This is the held end of a soft finger worked by air at up to 200 kPa; x runs forward from its shoulder, y across, z up from the core's underside, in mm. Two plates 12 apart clamp it between 3.2 mm posts at x −6, y ±13.3, and its rear face at x −12 takes two 0.72 mm air needles, 6.35 long, at y ±4.7, z 6, and eight 0.5 mm electrodes, 7 long, at y ±8.4 and ±10.1, z 8, and y ±3.4 and ±5.1, z 1.6. At x 8.25 it joins a cell 13 wide from z −2.2 to 10.6, solid only below z 3.6, with 1.3 mm air feeds at y ±1.2, z 1.4 (the −y one also feeds this part's chamber), sensor traces at y ±3.4 and ±5.1, z −1.1, and a back strip 5.5 wide with traces at y ±0.6 and ±1.75, z 11.4, that joins at x 11; 30 a year.

The root must seal ten needles and be held without glue, so it is silicone, cast in one mould with the rest of the finger, back down. Three rubbers go in wet on wet: Shore 00-10 for the back strip, A 40 for the core from z 0 to 10.6, which grips all the needles, and 00-30 for the pad below z 0. Sacrificial ink forms the air passages, and sensor gel is written into the wet rubber.

- The block is 24.6 mm wide and 13.2 mm thick. The plates squeeze it to 12 mm, or 9 %.
- Notches 0.6 mm deep fit the posts and set it square.
- Needle holes are 0.2 mm under size, 0.52 and 0.3 mm, so the rubber grips and seals.
- After 4 mm each air hole opens to 1.3 mm, so the needle's tip stands free. At the shoulder the passages cross inward and down to the two feeds.
- Each electrode ends in a gel pocket 1 mm across and 7 mm long, and reaches 3.75 mm into it.
- The back strip starts 3 mm behind the shoulder with a round end.

The first chamber, at x 5.5, opens only to the −y feed.

CAD program (CadQuery, mm):

```python
"""Finger root."""

from itertools import pairwise
import cadquery as cq

WIDTH = 13
PAD_T, CORE_T, SKIN_T, SKIN_W = 2.2, 10.6, 1.6, 5.5
CORE_EDGE, SKIN_EDGE, PAD_EDGE = 0.8, 0.5, 0.6
ROOT_L, ROOT_W, ROOT_R, ROOT_PAD_T = 12, 24.6, 2.5, 2.6
PITCH = 5.5
CHAMBER_T, CHAMBER_W, CHAMBER_Z0, CHAMBER_Z1, CHAMBER_R = 1.5, 10.5, 3.4, 9.3, 0.8
SLOT_W, SLOT_Z = 1, 3.6
FEED_D, FEED_Y, FEED_Z = 1.3, 1.2, 1.4  # base feed at -y, tip feed at +y
INLET_Y, INLET_Z, INLET_X, CROSSING_X = 4.7, 6, -8, 0.4
FRONT = PITCH / 2
SKIN_X0 = -3
TRACE = 0.5  # side of a gel trace
CURVE_Y = {"short": 0.6, "long": 1.75}
TOUCH_Y = {"short": 3.4, "long": 5.1}
CURVE_TERMINAL_Y, CURVE_TERMINAL_Z = {"short": 8.4, "long": 10.1}, 8
RISER_X, LONG_CROSS_Z, TOUCH_TERMINAL_Z = -1.5, 9.4, 1.6
TERMINAL_D, TERMINAL_L = 1, 7
ELECTRODE_D = 0.5
PIERCE = 0.2  # a needle's hole is this much under its size, so the rubber seals on it with about 0.35 MPa
SKIN_Z, PAD_Z = CORE_T + SKIN_T / 2, -PAD_T / 2
TERMINAL_X = RISER_X - TRACE / 2
TERMINALS = [(side * CURVE_TERMINAL_Y[k], CURVE_TERMINAL_Z) for k in CURVE_Y for side in (1, -1)]
TERMINALS += [(side * TOUCH_Y[k], TOUCH_TERMINAL_Z) for k in TOUCH_Y for side in (1, -1)]
INLETS = {"base": (-INLET_Y, INLET_Z), "tip": (INLET_Y, INLET_Z)}
FEEDS = {"base": -FEED_Y, "tip": FEED_Y}
NEEDLE_D = 0.72
STANDOFF_D = 3.2
CLAMP_X = -6
CLAMP_Y = 13.3


def from_terminal(riser, x):
    """Across the root through the corners (y, z), then along the finger to x."""
    return [*((RISER_X, y, z) for y, z in riser), (x, *riser[-1])]


def up_to_skin(reach):
    """It rises at the shoulder, clear of the skin's round end."""
    return [*from_terminal(CURVE_RISERS[reach], 0), *((x, CURVE_Y[reach], SKIN_Z) for x in (0, 2 * PITCH))]


CURVE_RISERS = {
    "short": [(CURVE_TERMINAL_Y["short"], CURVE_TERMINAL_Z), (CURVE_Y["short"], CURVE_TERMINAL_Z)],
    "long": [(CURVE_TERMINAL_Y["long"], CURVE_TERMINAL_Z), (CURVE_TERMINAL_Y["long"], LONG_CROSS_Z), (CURVE_Y["long"], LONG_CROSS_Z)]}
TRACES = [up_to_skin(k) for k in CURVE_Y]
TRACES += [from_terminal([(y, TOUCH_TERMINAL_Z), (y, PAD_Z)], PITCH + FRONT) for y in TOUCH_Y.values()]
AIR_CROSSING = [(CROSSING_X, INLET_Y, INLET_Z), (CROSSING_X, FEED_Y, INLET_Z), (CROSSING_X, FEED_Y, FEED_Z)]


def ducts(paths, width):
    """Square ducts along paths, and their mirror images."""
    p = cq.Workplane()
    for path in paths:
        for a, b in pairwise(path):
            middle = tuple((u + v) / 2 for u, v in zip(a, b))
            p = p.union(cq.Workplane(origin=middle).box(*(abs(v - u) + width for u, v in zip(a, b))))
    return p.mirror("XZ", union=True)


def hollows():
    """What the two inks keep free in the root: chamber, feeds, slot and gel traces."""
    # A chamber with the throat that opens it to one of the two feeds
    chamber = (
        cq.Workplane(origin=(PITCH, 0, (CHAMBER_Z0 + CHAMBER_Z1) / 2))
        .box(CHAMBER_T, CHAMBER_W, CHAMBER_Z1 - CHAMBER_Z0)
        .edges("|X").fillet(CHAMBER_R)
    )
    throat = (
        cq.Workplane(origin=(PITCH, FEEDS["base"], FEED_Z))
        .box(CHAMBER_T, FEED_D, CHAMBER_Z0, centered=(True, True, False))
    )
    feeds = (
        cq.Workplane("YZ", origin=(CROSSING_X, 0, 0))
        .pushPoints([(y, FEED_Z) for y in FEEDS.values()])
        .circle(FEED_D / 2)
        .extrude(PITCH + FRONT - CROSSING_X)
    )
    # The slot between two chambers, up to the skin
    slot = (
        cq.Workplane("XZ", origin=(PITCH + FRONT, 0, 0))
        .moveTo(-SLOT_W / 2, CORE_T)
        .lineTo(-SLOT_W / 2, SLOT_Z + SLOT_W / 2)
        .threePointArc((0, SLOT_Z), (SLOT_W / 2, SLOT_Z + SLOT_W / 2))
        .lineTo(SLOT_W / 2, CORE_T)
        .close()
        .extrude(WIDTH, both=True)
    )
    return chamber.union(throat).union(feeds).union(slot).union(ducts(TRACES, TRACE))


hollow = True

root = (
    cq.Workplane(origin=(-ROOT_L / 2, 0, -ROOT_PAD_T))
    .rect(ROOT_L, ROOT_W)
    .extrude(ROOT_PAD_T + CORE_T)
    .edges("|Z").fillet(ROOT_R)
)
# The standoffs lie in two notches, which set the root square in its clamp
standoffs = (
    cq.Workplane(origin=(0, 0, -ROOT_PAD_T))
    .pushPoints([(CLAMP_X, CLAMP_Y), (CLAMP_X, -CLAMP_Y)])
    .circle(STANDOFF_D / 2)
    .extrude(ROOT_PAD_T + CORE_T)
)

# Core and pad
body = (
    cq.Workplane(origin=(0, 0, -PAD_T))
    .box(PITCH + FRONT, WIDTH, PAD_T + CORE_T, centered=(False, True, False))
    .edges("|X and >Z").fillet(CORE_EDGE)
    .edges("|X and <Z").fillet(PAD_EDGE)
)

# A strip that ends in a half circle
skin = (
    cq.Workplane(origin=(0, 0, CORE_T))
    .moveTo(2 * PITCH, -SKIN_W / 2)
    .lineTo(SKIN_X0 + SKIN_W / 2, -SKIN_W / 2)
    .threePointArc((SKIN_X0, 0), (SKIN_X0 + SKIN_W / 2, SKIN_W / 2))
    .lineTo(2 * PITCH, SKIN_W / 2)
    .close()
    .extrude(SKIN_T)
    .faces(">Z").edges("not >X").fillet(SKIN_EDGE)
)

p = root.cut(standoffs).union(body).union(skin)

if hollow:
    p = p.cut(hollows()).cut(ducts([AIR_CROSSING], FEED_D))
    for places, room, x0, x1, needle in ((list(INLETS.values()), FEED_D, INLET_X, CROSSING_X, NEEDLE_D),
                                         (TERMINALS, TERMINAL_D, TERMINAL_X - TERMINAL_L, TERMINAL_X, ELECTRODE_D)):
        points = cq.Workplane("YZ", origin=(x0, 0, 0)).pushPoints(places)
        p = p.cut(points.circle(room / 2).extrude(x1 - x0))
        points = cq.Workplane("YZ", origin=(-ROOT_L, 0, 0)).pushPoints(places)
        p = p.cut(points.circle((needle - PIERCE) / 2).extrude(ROOT_L + x0))

result = p
```
